A survey boat draws water samples through a fitting in its keel. If the first hose slipped off below the waterline, the boat would flood, so a rigid pipe must lift the water above it first.

Heights are from the keel's underside.
- Lower end: the keel fitting's socket, with its seat at 17 mm, and a cutting ring union for 6 mm tube.
- Upper end: an elbow with the same union. The pipe stops 6 mm below the axis of the elbow's hose tail.
- That axis must be at least 10 mm above the laden waterline, which is at 121 mm. It must also be at least 20 mm below the pump's tail at 161 mm, for the hose to bend.
- Flow: 0.5 l/min of fresh or salt water, with fine grit, by suction.
- Yearly need: 150.

The two limits put the hose axis between 131 and 141 mm. I take 138, which is 17 mm clear of the water. The pipe then runs from 17 to 132 mm, so it is a plain 115 mm length, sawn square.

Cutting rings need a round tube, softer than the ring, with enough wall to bite into. Annealed stainless 316, 6 mm outside with a 1 mm wall, gives that and stands salt water. The 4 mm bore passes 0.5 l/min at 0.66 m/s, which is no burden to the pump. With a union at each end the pipe needs no thread, bend or weld, and is only deburred inside and out, so that it seats squarely, and passivated after sawing.

The model, in CadQuery:

```python
"""Standpipe. z = 0 is its lower end, 17 mm above the keel's underside; KEEL_Z is that underside in the boat's own heights."""

import cadquery as cq

KEEL_Z = 64
INTAKE_L = 24
PIPE_D = 6
PIPE_WALL = 1
PIPE_GRIP = 7
ELBOW_Z, ELBOW_HALF = KEEL_Z + 138, 6  # the standpipe carries the sampler's first hose above the laden waterline
PIPE_FOOT, PIPE_TOP = KEEL_Z + INTAKE_L - PIPE_GRIP, ELBOW_Z - ELBOW_HALF


result = (
    cq.Workplane("XY")
    .circle(PIPE_D / 2)
    .circle(PIPE_D / 2 - PIPE_WALL)
    .extrude(PIPE_TOP - PIPE_FOOT)
)
```
